Across the palm of a prosthetic hand run two axles. One carries four small levers with 3.2 mm bores, the other four cord sheaves with 3.1 mm bores. Both pass through five printed ribs with 3.1 mm holes. Four more cords, one beside each sheave, slide on the second axle itself. From the hand's middle plane, the outermost ribs end 36.5 mm to each side.

Once the palm cover is on, its inner faces stand 38 mm to each side and can stop an axle's ends. With the cover off, the laboratory wants to slide each axle out by hand, and back in through all the loose levers or sheaves, which never line up quite by themselves.

A stalled motor can load one sheave or lever with up to 190 N, and the free span between ribs is 10 mm at most. Ten pieces a year.

No fastening is needed: a plain rod 75 mm long reaches through all five ribs, and the cover keeps it in with 0.5 mm of play at each end.

The long tapers matter most in assembly. Each end narrows to 1.6 mm over 1.5 mm, so the rod finds a bore that hangs up to 0.7 mm off line and lifts it into place. Both ends are alike, so it can't be put in the wrong way round.

Ground 3 mm stainless bar slides in 3.1 mm holes as it comes, and only the ends are turned. Its ground surface is also smooth enough for the cords that slide on it. For strength, take the worst case of 190 N in the middle of a 10 mm span: 190 x 10 / 4 = 475 N mm, which on a 3 mm rod is 179 MPa. Type 303 bar carries that without a lasting bend.

CAD program (OpenSCAD, mm):

```openscad
// Tensioner rod. Its tapered ends pick up the levers and sheaves on the way in.
//
// Drawn along z from one end; the hand's middle plane is at z = 37.5.

$fn = 96;

PIN = 3;
ROD_L = 75;
ROD_NOSE = [1.6, 1.5];

nose_d = ROD_NOSE[0];
nose_l = ROD_NOSE[1];

rotate_extrude()
    polygon([
        [0, 0],
        [nose_d / 2, 0],
        [PIN / 2, nose_l],
        [PIN / 2, ROD_L - nose_l],
        [nose_d / 2, ROD_L],
        [0, ROD_L]
    ]);
```
